- Catch wheel of a holding brake: a pin stops it, and the motor shaft then slips inside its clamp.
- Datum: the underside, z = 0, on the shaft's axis. The shaft is 18 mm across.
- Two friction discs, 27 mm across, clamp the piece from both sides. They leave 1.5 mm between them.
- The pin stands 23 mm from the axis. Its 5.88 mm body ends at z = −0.6 when released and at z = 1.4 when engaged; above it a 2 mm neck always stands in the way.
- The clamp slips at up to 0.82 Nm.
- The pin may rise while the shaft turns at 3,000 rpm.
- 8,000 a year.

The piece must offer the pin wide gaps, yet catch it surely. I give it three arms. At 3,000 rpm an arm passes every 6.7 ms; more arms would leave the pin less time to rise, fewer would let the shaft turn further before it is caught.

The arms end at 21.6 mm radius. That is 0.4 mm short of the pin's neck, so the released star runs free, and it overlaps the engaged body by 1.5 mm.

Each arm is 4 mm wide. At slip, 0.82 Nm is 39 N near the tip, and the root sees about 60 MPa. The first blow is far harder. At 3,000 rpm the 5.6 g star carries 0.05 J; if one arm takes it all, at a stiffness of about 8 kN/mm, that is 0.9 kN at the tip and about 1,500 MPa at the root. Soft sheet would bend, so the material is spring steel, blanked from 1.5 mm sheet, with rounded roots and tips, then hardened and tempered to about 50 HRC, some 1,700 MPa tensile strength. That leaves little in hand: repeated catches at full speed must be tried before the star is released for production.

The hub reaches at least 0.5 mm past the friction discs, so they bear on full metal. The 18.2 mm bore turns freely on the shaft.

CAD program (build123d, mm):

```python
"""Large brake star."""

from functools import cache
from math import cos, radians, sin
from build123d import *

GAP = 1.2
BAND_STEP = 1.0
SOCKET_WALL = 3.5
RACE_Z = 0.5
BULKHEAD = 5
PLATE_LUG = 3
BOARD = 1.6
BOARD_POST = 10
WAVE = 0.8
WASHER = 1.2
WASHER_W = 4.5
STAR = 1.5
STAR_ARMS = 3
STAR_ARM = 4
FLAT = 0.45
CIRCLIP_PLAY = 0.1
PLATE_LIP = 1.2
PIN_NECK = 2
TUBE_WALL = 0.75
CODE_T = 1
READER_GAP = 1.3
OUTPUT_RING_H = 4


class Size:
    """One size of the joint that the brake sits in. The heights here run from the joint's output face; the star itself is drawn from its own underside, z = 0."""

    def __init__(self, name, **sizes):
        self.name = name
        vars(self).update(sizes)
        self.seat_d = self.port_d - 2 * BAND_STEP
        self.socket_d = self.seat_d - 2 * SOCKET_WALL
        self.flange_z = -GAP - self.band
        self.race_top = RACE_Z + self.race_w
        self.floor = self.gear_top + BULKHEAD
        self.seal_z = self.gear_top + 1
        self.wave_z = self.seal_z + self.seal_w
        self.front_z = self.wave_z + WAVE
        self.front_top = self.front_z + self.bearing_w
        self.web_top = self.front_top - 0.3
        self.stack_z = self.web_top + 0.5 + self.winding
        self.barrel_top = self.stack_z + self.stack + self.winding + 2.5
        self.rear_z = self.barrel_top - 0.2
        self.rear_top = self.rear_z + self.bearing_w
        self.plate_top = self.rear_top + PLATE_LIP
        self.brake_z = self.plate_top + 0.5
        self.disc_z = self.brake_z + 2 * WASHER + STAR
        self.nut_z = self.disc_z + self.disc[2]
        self.board_z = self.plate_top + BOARD_POST
        self.board_top = self.board_z + BOARD
        self.shaft_top = self.board_z - READER_GAP
        self.code_z, self.code_bore = self.shaft_top - CODE_T, self.shaft_bore + 1.6
        self.cam_top = self.gear_top - 0.5
        self.cam_z = self.cam_top - self.cam_w
        self.cup_z = self.race_floor - RACE_Z
        self.boss_top = self.cup_z + self.cup_boss
        self.nose_seal_z = self.boss_top + 1
        self.shaft_z = self.nose_seal_z + 0.5
        self.groove_z = self.cam_z - self.circlip[1] - CIRCLIP_PLAY
        self.tube_z = self.flange_z + 2.5
        self.tube_top = self.board_top + READER_GAP + OUTPUT_RING_H
        self.boss_z = self.board_top + self.cap_post
        self.nose_d, self.rotor_bore = self.shaft_d - 1, self.shaft_d + 2
        self.plate_r = self.post_r + 3.2
        self.lug_top = self.barrel_top + PLATE_LUG
        self.board_post = self.board_z - self.lug_top
        self.flats, self.brake_flats, self.tube_bore = self.nose_d - 2 * FLAT, self.brake_d - 2 * FLAT, self.tube_d - 2 * TUBE_WALL
        self.washer_d = self.brake_d + 2 * WASHER_W


LARGE = Size("Large", port_d=88, rim_d=92.5, port_z=60, rim_z=88, slope=20, cap_top=113, band=8.5,
             post_r=37, cap_inset=(7, 14),
             radials=10, wall_r=40.5, barrel_r=33.5, board_r=41, cap_post=15, pin_r=23, tube_d=12, shaft_bore=13, plug_way=20, bundle=3.2, brake_d=18, disc=(0.45, 1.05, 0.8, 100),
             gear=20, gear_d=80, gear_top=28.5, gear_screws=(12, 3, 30, 36.5, 15), cup_d=50, boss_d=32, cup_boss=5, cam_w=7.5, o_ring=65,
             race_d=60, race_w=12, roller=4, race_floor=3, pilot_d=16, flange_screws=(8, 4, 12, 12.5), journal=17, circlip=(18, 1.2),
             shaft_d=20, bearing="6804", bearing_d=32, bearing_w=7, seal_d=28, seal_w=4, hub_d=37.2,
             stator_d=60, rotor_d=35, stack=16, winding=4, motor="0.6 Nm, 0.8 peak, 3000 rpm 190 W", rated=40, peak=56, speed=180)


def polar(r, angle, z=0):
    return Vector(r * cos(radians(angle)), r * sin(radians(angle)), z)


def star_outline(j):
    """The corners of the brake star, each with its radius."""
    tip, root, half, corners = j.pin_r - PIN_NECK / 2 - 0.4, j.washer_d / 2 + 1, STAR_ARM / 2, []
    rim = [(p.X, p.Y, root / 2) for p in (polar(root + 0.5, 120 * k / STAR_ARMS) for k in (1, 2))]
    for k in range(STAR_ARMS):
        for x, y, radius in ((root, -half, 1), (tip, -half, 0.8), (tip, half, 0.8), (root, half, 1), *rim):
            p = Vector(x, y).rotate(Axis.Z, 360 * k / STAR_ARMS)
            corners.append((p.X, p.Y, radius))
    return corners


@cache
def make_brake_star(j):
    with BuildPart() as star:
        with BuildSketch() as sketch:
            Polygon([p[:2] for p in star_outline(j)], align=None)
            for x, y, radius in star_outline(j):
                fillet(sketch.vertices().sort_by_distance((x, y))[0], radius)
            Circle(j.brake_d / 2 + 0.1, mode=Mode.SUBTRACT)
        extrude(amount=STAR)
    return star.part


result = make_brake_star(LARGE)
```
